Three motor leads, each 4.5 mm thick, come up out of a drone's motor housing and run across its top to the motor. They need protection from boots, straps and the hose jet. x is measured from the motor's axis, negative toward the hub; heights from the housing's top face.

The leads leave a 20 x 18 mm opening centred at x = -71. They run side by side, 5 mm apart, with their centres 5 mm high, into a gap in the motor's fixed rim at x = -48. A ring of 52 mm radius spins from 11 mm height upward and must not be touched. The housing's top ends at x = -86, is 58 mm wide and has 6 mm corner radii. It offers M3 threads, 7 deep, at x = -71, y = ±24.5. The cover comes off for motor changes. Make 1,200 a year.

A low hood that is open toward the motor covers the leads and leaves them free to enter the rim. It is milled from 6061, which takes a boot and needs no mould.

The hood is 38 mm wide and 10 high with a 1.5 mm wall. The room inside is 35 x 8.5 mm: the leads' tops are at 7.25, so they clear the roof by 1.25, and the whole opening is covered. The hood stops at x = -55, which keeps it 3 mm short of the spinning ring's edge and 1 mm below it.

A 4 mm foot follows the housing's outline with the same 6 mm corners, so no edge stands out to catch a strap. Its two screw holes lie outside the hood, with room for the heads. The inner corners have a 4.5 mm radius for an 8 mm cutter.

The model, in build123d:

```python
"""Lead cover. A hood over the phase leads, open toward the motor."""

from build123d import *

CLEAR = {3: 3.4, 4: 4.5, 5: 5.5, 6: 6.6}  # clearance holes
POD_W = 58
POD_SCREW_Y = 24.5
HOUSING_X0 = -86
HOUSING_ROUND = 6
ROOM_ROUND = 4.5
COVER_X1, COVER_W, COVER_H, COVER_WALL, COVER_EAR, COVER_SCREW_X = -55, 38, 10, 1.5, 4, -71
SUB = Mode.SUBTRACT
COVER_SCREWS = [(COVER_SCREW_X, side * POD_SCREW_Y) for side in (1, -1)]


def cover_room():
    with BuildSketch() as room:
        with Locations((HOUSING_X0 + COVER_WALL, 0)):
            RectangleRounded(2 * (COVER_X1 - HOUSING_X0), COVER_W - 2 * COVER_WALL, ROOM_ROUND, align=(Align.MIN, Align.CENTER))
    return room.sketch


length = COVER_X1 - HOUSING_X0
with BuildPart() as cover:
    with BuildSketch() as foot:
        with Locations((HOUSING_X0 + length / 2, 0)):
            RectangleRounded(length, POD_W, HOUSING_ROUND)
    extrude(foot.sketch, COVER_EAR)
    with BuildSketch() as hood:
        with Locations((HOUSING_X0 + length / 2, 0)):
            RectangleRounded(length, COVER_W, 3)
    extrude(hood.sketch, COVER_H)
    extrude(cover_room(), COVER_H - COVER_WALL, mode=SUB)
    with Locations(*COVER_SCREWS):
        Hole(CLEAR[3] / 2)

result = cover.part
```
